In a robot wrist, a belt pulley drives a small bevel pinion through the hollow middle of another axis's reducer. This shaft joins the two. Levels are in mm from the outer face of the bearing beside the pinion, positive toward the pulley.

1. Bevel pinion: bore 6, between −11 and −0.5, bonded with retaining compound; M3 set screw at −3.2.
2. Two ball bearings, 8 × 19 × 6, at 0 to 6 and 38 to 44. Inner rings are pressed on and measure 11.5 outside.
3. Lip seal for an 11 mm shaft, lip at about 9. The shaft enters it from the pulley's side, pinion end first.
4. The hole round the shaft is 15.5 from 12 to 38.
5. Pulley: bore 8, from 44.5 to 59, with a 3 × 3 × 10 key.
6. Peak torque 1.8 N m, tooth force about 300 N at level −9, belt pull about 150 N at level 55, up to 1,200 rpm. The hole, the seal and the bearings' outer rings turn with the other axis's reducer input, at up to 3,600 rpm either way.
7. 200 a year.

The neighbours set most diameters, so the work is in order, hardness and fits. The middle is 11 mm. It is the seal's track, and its ends are the shoulders that both bearings press against, still inside their 11.5 mm rings.

Strength is easy. At the 6 mm end, 1.8 N m gives 16 × 1,800 / (π × 6³) = 42 MPa of shear, and the tooth force, 9 mm outside the bearing, bends it to about 130 MPa. The belt's 150 N, 14 mm beyond the outer bearing's middle, bends the 8 mm journal to about 42 MPa.

Wear decides the material. When shaft and seal turn against each other, at 4,800 rpm between them, the lip rubs at 2.8 m/s. A rubber lip with grit under it cuts a groove in soft steel, so I use quenched and tempered 42CrMo4 with the track induction hardened, then ground together with the journals. The track begins with a cone, 0.4 mm high and 1.2 mm long, that lifts the lip during assembly.

The pinion's seat is 5.98 mm, which leaves 0.02 mm for the retaining compound that carries the torque. A shallow flat takes the pinion's set screw, so its burr does not jam the bore. The key seat is 1.8 mm deep.

The part in CadQuery (millimetres):

```python
"""J6 input shaft. Z runs toward the pulley, and the brief's level 0 lies at Z = 64."""

import cadquery as cq

JOURNAL_FIT = 0.006
KEYS = {8: (3, 1.2)}  # shaft: width of its JIS B 1301 key, and height above it
J6_MODULE = 0.8
J6_RING_TEETH = 88
J6_PINION_TEETH = 17
SIDE_SHAFT = (-J6_MODULE * (J6_RING_TEETH + J6_PINION_TEETH) / 2, 0)
INPUT_SEAL = (11, 17, 4)


def key_top(shaft):
    return shaft / 2 + KEYS[shaft][1]


INPUT_BEARINGS, JOURNAL, BEVEL_SCREWS = (64, 102), 8 + JOURNAL_FIT, (18.8, 13)
J6_KEY, J6_KEY_AT = (3, 10, 1.5), (0, 115)
INPUT_TRACK = (INPUT_SEAL[0], INPUT_BEARINGS[0] + 6, INPUT_BEARINGS[1])  # hardened and ground where the lip runs

edge = 0.3
rise, length = 0.4, 1.2  # a cone at the start of the track, for the seal's lip to ride up
bevel_r, journal_r, track_r, pulley_r = 5.98 / 2, JOURNAL / 2, INPUT_TRACK[0] / 2, 7.98 / 2

# A half section of corners (radius, level)
profile = [
    (0, 53),
    (bevel_r - edge, 53),
    (bevel_r, 53 + edge),
    (bevel_r, INPUT_BEARINGS[0]),
    (journal_r, INPUT_BEARINGS[0]),
    (journal_r, INPUT_TRACK[1]),
    (track_r - rise, INPUT_TRACK[1]),
    (track_r, INPUT_TRACK[1] + length),
    (track_r, INPUT_TRACK[2]),
    (journal_r, INPUT_BEARINGS[1]),
    (journal_r, 108),
    (pulley_r, 108),
    (pulley_r, 122 - edge),
    (pulley_r - edge, 122),
    (0, 122),
]
shaft = cq.Workplane("YZ").polyline(profile).close().revolve(360, (0, 0), (0, 1))

# flat for the bevel's set screw
flat = (
    cq.Workplane("YZ", origin=(2.5, 0, BEVEL_SCREWS[0] - SIDE_SHAFT[0]))
    .rect(14, 5)
    .extrude(1)
)

# key seat
key_floor = key_top(8) - J6_KEY[0]
key_seat = (
    cq.Workplane("YZ", origin=(key_floor, *J6_KEY_AT))
    .slot2D(J6_KEY[1], J6_KEY[0], 90)
    .extrude(4 - key_floor)
)

result = shaft.cut(flat).cut(key_seat)
```
